This part holds the head of a floor-standing ski trainer to a wall. Measure from the wall's surface, the machine's centreline and the level top face of the frame. That face has two M6 bolt positions 68 mm each side of centre and 188 mm out from the wall. The wall has studs 406.4 mm apart, centred on the machine, which take 8 mm lag screws driven from the front. In the worst pull the frame's head draws away from the wall with 850 N. The buyer installs it, in a dry room. 15,000 are needed each year.

The load is a straight pull away from the wall, so a flat leaf in line with it does most of the work. An upright leaf, 37 mm high, takes the lag screws 24 mm above the frame, where a spanner reaches them.

The bend works hardest. If only 60 mm of it beside each screw carried load, the stress would be 850 × 22.5 / (2 × 60 × 3² / 6) = 106 MPa, well inside mild steel S235 at 3 mm.

In plan the leaf grows from 176 mm wide at the frame to 474 mm at the wall, so the stud holes keep 29 mm of metal outside them without a full-width plate. The wall holes are 9 mm for 8 mm screws, and there is a second pair 152.4 mm apart. The bracket is stamped, bent once and powder coated, with rounded corners.

CAD program (OpenSCAD, mm):

```openscad
// Wall bracket.

$fn = 96;
eps = 0.01;

COL_D = 180;
REAR = -38;
FRONT = REAR - COL_D;
BRACKET_TOP = 2121;
BRACKET_W = 52;
BRACKET_Y = FRONT + 30;
STUDS = 406.4;  // wall studs at 16 in
SPARE_HOLES = 152.4;
LAG_Z = 2145;
WALL_W = 474;
WALL_TOP = 2158;
WALL_T = 3;
SIDES = [1, -1];

TOP_SEATS = [for (s = SIDES) [s * 68, BRACKET_Y]];
UPPER_LAGS = [for (s = SIDES) [s * STUDS / 2, LAG_Z - BRACKET_TOP]];

front = BRACKET_Y - BRACKET_W / 2;
half = WALL_W / 2;
high = WALL_TOP - BRACKET_TOP;
corner_r = 12;
spare = [for (s = SIDES) [s * SPARE_HOLES / 2, LAG_Z - BRACKET_TOP]];

function arc(centre, r, from, to, steps = 24) =
    [for (i = [0 : steps])
        let (a = from + (to - from) * i / steps)
        centre + r * [cos(a), sin(a)]];

// Cutters for holes at these points of a plane.
module pierce(d, seats, depth = 7) {
    for (p = seats)
        translate(p)
            cylinder(d = d, h = 2 * depth, center = true);
}

// A face that is symmetric about x = 0, from the corners of its right half.
module outline(corners, radius) {
    mirrored = [for (i = [len(corners) - 1 : -1 : 0]) [-corners[i][0], corners[i][1]]];
    offset(r = -radius)
        offset(r = 2 * radius)
            offset(delta = -radius)
                polygon(concat(corners, mirrored));
}

// The bent sheet, a little over size where the plan trims it.
module sheet() {
    bend = [-2 * WALL_T, 2 * WALL_T];
    rotate([90, 0, 90])
        linear_extrude(2 * (half + eps), center = true)
            polygon(concat(
                [[front - eps, 0]],
                arc(bend, 2 * WALL_T, -90, 0),
                [[0, high], [-WALL_T, high]],
                arc(bend, WALL_T, 0, -90),
                [[front - eps, WALL_T]]
            ));
}

// Rounds the upper corners of the wall plate.
module top_corners() {
    for (side = [0, 1])
        mirror([side, 0, 0])
            translate([half - corner_r, eps, high - corner_r])
                rotate([90, 0, 0])
                    linear_extrude(WALL_T + 2 * eps)
                        difference() {
                            square(corner_r + 2 * eps);
                            circle(corner_r);
                        }
}

difference() {
    intersection() {
        sheet();
        translate([0, 0, -eps])
            linear_extrude(high + 2 * eps)
                outline([[88, front], [160, -65], [half, -25], [half, 20]], radius = 10);
    }
    top_corners();
    rotate([90, 0, 0])
        pierce(9, concat(UPPER_LAGS, spare));
    pierce(6.6, TOP_SEATS);
}
```
